The supply hose of a washing drone must hang exactly below the aircraft's centre. This bracket brings its weight up to the payload deck.

Datum: centre line on the deck's underside, x right, y forward, depths downward. The deck has M4 holes at (±31, 39) and (-18, 39). The hose fitting has an M10 stud on the centre line. Its shoulder bears upward against the bracket at a depth of 89 mm, with a lock nut above.

Behind lies the pump, a cylinder of 92 mm along x with its axis at y = -62, 54 mm deep. It moves a little on rubber. A 12 mm hose rises at x = 63, then runs left along y = 0 at 54 mm depth.

The supply hose pulls with 30 N. Allow ten times that for a snag. It is wet all day. Build rate: 40 a year.

Load and bolts are 39 mm apart in y and 89 mm in height, with a hose crossing between them. A single strip of sheet bent twice joins them: a flange under the deck, an upright web, and a shelf for the stud. The web's rear face is at y = 20, which leaves 14 mm to the crossing hose. The shelf ends at y = -13, about 12 mm from the pump.

In a snag, 300 N × 39 mm bend the flange at its bolt line. With 4 mm sheet, 78 mm wide less three holes, that is 11,700 / 172 = 68 MPa, about a third of the yield strength. The width also keeps the strip clear of the hose that rises at x = 63.

I choose 5052-H32 because it bends at an inside radius of 4 mm, its own thickness. Hard 7075 would crack there. A 20 × 38 mm window lightens the web, and anodising protects it.

The part in CadQuery (millimetres):

```python
"""Inlet bracket. Carries the hose's weight to the deck, clear of the pump.

z = 0 lies 65 mm above the deck's underside; x and y are the brief's.
"""

import cadquery as cq

M4_CLEAR = 4.5
DECK_Z, DECK_T = -62.5, 2.5  # its top, its thickness
DECK_UNDER = DECK_Z - DECK_T
INLET_T, INLET_R, INLET_W, INLET_WEB_Y, INLET_Z, INLET_NOSE, INLET_TAIL = 4, 4, 78, 20, -154, -13, 47  # inlet bracket
INLET_BOLT_Y = 39
INLET_BOLTS = [(x, INLET_BOLT_Y) for x in (-31, 31)]
LANCE_Y = 84
HUB_W = 22
BLOCK_T = 14
BLOCK_HOLES = (INLET_BOLT_Y - LANCE_Y, -21)


def edges_at(*points):
    """Selects the edges along x through (y, z) points."""
    first, *others = [cq.selectors.NearestToPointSelector((0, y, z)) for y, z in points]
    for other in others:
        first = first + other
    return first


BLOCK_X = -HUB_W / 2 - BLOCK_T / 2
BLOCK_SCREWS = [(BLOCK_X, LANCE_Y + y) for y in BLOCK_HOLES]
FLANGE_HOLES = [*INLET_BOLTS, BLOCK_SCREWS[0]]
INLET_PROFILE = [
    (INLET_TAIL, DECK_UNDER),
    (INLET_WEB_Y, DECK_UNDER),
    (INLET_WEB_Y, INLET_Z + INLET_T),
    (INLET_NOSE, INLET_Z + INLET_T),
    (INLET_NOSE, INLET_Z),
    (INLET_WEB_Y + INLET_T, INLET_Z),
    (INLET_WEB_Y + INLET_T, DECK_UNDER - INLET_T),
    (INLET_TAIL, DECK_UNDER - INLET_T),
]
INLET_WINDOW, INLET_HOLE = (-119, 20, 38, 8), 10.5  # window: height, width, length, corner

# the bent sheet: inner bends first, then outer
bracket = (
    cq.Workplane("YZ")
    .polyline(INLET_PROFILE)
    .close()
    .extrude(INLET_W / 2, both=True)
    .edges(edges_at(INLET_PROFILE[2], INLET_PROFILE[6]))
    .fillet(INLET_R)
    .edges(edges_at(INLET_PROFILE[1], INLET_PROFILE[5]))
    .fillet(INLET_R + INLET_T)
)

flange_holes = (
    cq.Workplane("XY", origin=(0, 0, DECK_UNDER))
    .pushPoints(FLANGE_HOLES)
    .circle(M4_CLEAR / 2)
    .extrude(-INLET_T)
)
inlet_hole = cq.Workplane("XY", origin=(0, 0, INLET_Z)).circle(INLET_HOLE / 2).extrude(INLET_T)

window_z, window_w, window_l, window_r = INLET_WINDOW
window = (
    cq.Workplane("XZ", origin=(0, INLET_WEB_Y, window_z))
    .rect(window_w, window_l)
    .extrude(-INLET_T)
    .edges("|Y")
    .fillet(window_r)
)

result = bracket.cut(flange_holes).cut(inlet_hole).cut(window)
```
